Behind a window in a circuit breaker's racking panel, this part shows whether the breaker is connected, in test or disconnected. Measured back from the panel's face, up from the shelf and right of the middle, it turns on a 5.95 mm stud 120 back and 18 up, with room from 22.9 to 25 right, and is moved by an 8 mm pin, 37 up, which stands at 70, 94.5 and 101.5 back in the three positions. Its tip points at marks that begin 47 right, at 44, 36.2 and 29 up, behind a window whose back is at 4.2; on the way it passes a slot from 21.5 to 26.5 right and from 22 up to its open top, 25 mm back, and a lock that reaches 24.5 up between 32 and 56 back. Only friction loads it, and 4,000 are made a year.

The difficulty is the last step: from test to disconnected the pin moves only 7 of its 31.5 mm. If the tip moved in proportion, those two marks would lie about 3 mm apart.

So the pin runs in a straight slot toward the pivot. Its distance from the pivot shrinks from 53 to 27 mm, and the same movement turns the pointer further. The tip drops 7.8 mm to test and another 7.2 mm to disconnected.

The slot is 8.2 mm wide for the 8 mm pin, with 3.4 mm of metal round it. A slim arm leads forward from there, high enough to clear the lock when it is down.

The part is 2 mm sheet steel, laser cut, folded and zinc plated; one per breaker does not call for a blanking die. The front end is folded to the right, to face the reader, and tapers to a 1 mm point 3 mm from the marks. In its lowest position it clears the window by 0.9 mm.

The pivot hole is cut at 6.2 mm. At 6 mm it would have only 0.05 mm of play on the stud; laser cutting can be 0.1 mm out and the zinc takes about 0.02 mm more, so the pointer might bind or not go on. At 6.2 mm at least 0.13 mm of play is left. The wider hole lets the tip hang about 0.7 mm lower at disconnected, a tenth of the step between the marks, and with all play taken up it still clears the window by over 0.6 mm.

The model, in CadQuery:

```python
"""Pointer. The trunnion runs toward its pivot, so that test and disconnected read well apart."""

from math import atan2, cos, degrees, dist, radians, sin
import cadquery as cq

RACK_Z = 37
RACK_PITCH = 1.75
POSITION_TURNS = (0, 14, 18)  # of the crank: connected, test, disconnected
TRUNNION = (70, RACK_Z)
POINTER_PIVOT = (120, 18)
POINTER_SWING = 7.6


def polar(centre, radius, angle):
    return centre[0] + radius * cos(radians(angle)), centre[1] + radius * sin(radians(angle))


def heading(a, b):
    return degrees(atan2(b[1] - a[1], b[0] - a[0]))


def swung(point, centre, angle):
    return polar(centre, dist(centre, point), heading(centre, point) + angle)


BLOCK_TRAVEL = POSITION_TURNS[-1] * RACK_PITCH
POINTER_SLOT_END = swung((TRUNNION[0] + BLOCK_TRAVEL, RACK_Z), POINTER_PIVOT, -POINTER_SWING)


def sheet():
    """The (y, z) plane at the left face of the pointer's sheet."""
    return cq.Workplane("YZ", origin=(23, 0, 0))


def slot(a, b, width):
    """A slot between the centres a and b, as thick as the sheet."""
    return (
        sheet()
        .center((a[0] + b[0]) / 2, (a[1] + b[1]) / 2)
        .slot2D(dist(a, b) + width, width, heading(a, b))
        .extrude(2)
    )


arm = sheet().polyline([(13, 41), (66, 33.5), (68, 42), (16, 47), (13, 47)]).close().extrude(2)

flag = (
    cq.Workplane("XY", origin=(0, 0, 41))
    .moveTo(44, 8)
    .lineTo(27, 8)
    .tangentArcPoint((23, 12), relative=False)
    .lineTo(23, 13)
    .lineTo(25, 13)
    .lineTo(25, 12)
    .tangentArcPoint((27, 10), relative=False)
    .lineTo(44, 10)
    .close()
    .extrude(6)
)

flag_corners = (
    cq.Workplane("XZ", origin=(0, 7, 0))
    .polyline([(39, 41), (44, 41), (44, 43.5)]).close()
    .polyline([(39, 47), (44, 44.5), (44, 47)]).close()
    .extrude(-4)
)

pointer = (
    slot(TRUNNION, POINTER_SLOT_END, 15)
    .union(slot(POINTER_PIVOT, POINTER_SLOT_END, 13))
    .union(arm)
    .union(flag)
    .cut(flag_corners)
    .cut(slot(TRUNNION, POINTER_SLOT_END, 8.2))
    .cut(sheet().center(*POINTER_PIVOT).circle(6.2 / 2).extrude(2))  # turns on a stud of 5.95
)

result = pointer
```
